- Joins a fan's 3 mm shaft to the thin steel cup of its rotor, square and centred.
- Datum: fan axis at the outlet face, z towards the inlet.
- Cup: 0.8 mm sheet between z = 21.2 and 22, with a 6 mm hole.
- Shaft: pressed in from below. Its seat is 3.02 mm from z = 19 to 22.7, then tapers to 2.85 at z = 23.5.
- Below: a fixed sleeve 13 mm across ends at z = 18.6.
- Above the cup: free within a radius of 10 mm, up to z = 24.5.
- Load: a 69 g rotor at 2,000 rpm, and starting torque of about 10 mN·m.
- The joint to the cup must not loosen over five years.
- 40,000 a year.

Sheet of 0.8 mm is too thin to hold a shaft square, so the boss gives it 4.5 mm of bore. Welding brass to plated steel or trusting glue is riskier than riveting, which also suits the volume.

The boss is turned from C260 brass, which is ductile enough to be upset without cracking. It starts with a plain collar of 5.9 mm that slips through the cup's hole. The collar is then upset round a pin that keeps the bore open. It fills the 6 mm hole and spreads into a head 8.4 mm across and 0.8 thick. The hole does not centre it: the collar has 0.1 mm of play there, and fills the hole even if it stands 0.05 mm off centre. The pin centres it, in a tool that holds the cup by the inside of its wall. The sheet is gripped between this head and a shoulder of the same diameter.

The lower face lies at z = 19, 0.4 mm clear of the fixed sleeve. A 5 mm nose remains above the head. Its wall is only 1 mm, and the shaft's tapered end leaves it unstretched.

The part in OpenSCAD (millimetres):

```openscad
// Shaft boss. Before riveting, neck, head and nose are one collar that slips through the cup;
// it is upset round a pin that keeps the bore, and centres it on the cup's wall.

$fn = 96;

hub_top = 23.5;
cup_top = 22;
boss_d = 8.4;
nose_d = 5;
head_t = 0.8;
bore_d = 3;
cup_t = 0.8;
neck_d = 6;
neck_play = 0.1;
boss_low = 19;
riveted = true;

// [diameter, height] of each step above the boss
riveted_steps = [[neck_d, cup_t], [boss_d, head_t], [nose_d, hub_top - cup_top - head_t]];
collar = neck_d - neck_play;
collar_h = [for (s = riveted_steps) pow(s[0], 2) - pow(bore_d, 2)]
    * [for (s = riveted_steps) s[1]]
    / (pow(collar, 2) - pow(bore_d, 2));
steps = riveted ? riveted_steps : [[collar, collar_h]];

// height at which step i begins
function step_z(i) = i == 0 ? cup_top - cup_t : step_z(i - 1) + steps[i - 1][1];

module boss() {
    rotate_extrude()
        polygon([
            [bore_d / 2, boss_low],
            [boss_d / 2, boss_low],
            [boss_d / 2, step_z(0)],
            for (i = [0 : len(steps) - 1], j = [0, 1]) [steps[i][0] / 2, step_z(i + j)],
            [bore_d / 2, step_z(len(steps))]
        ]);
}

boss();
```
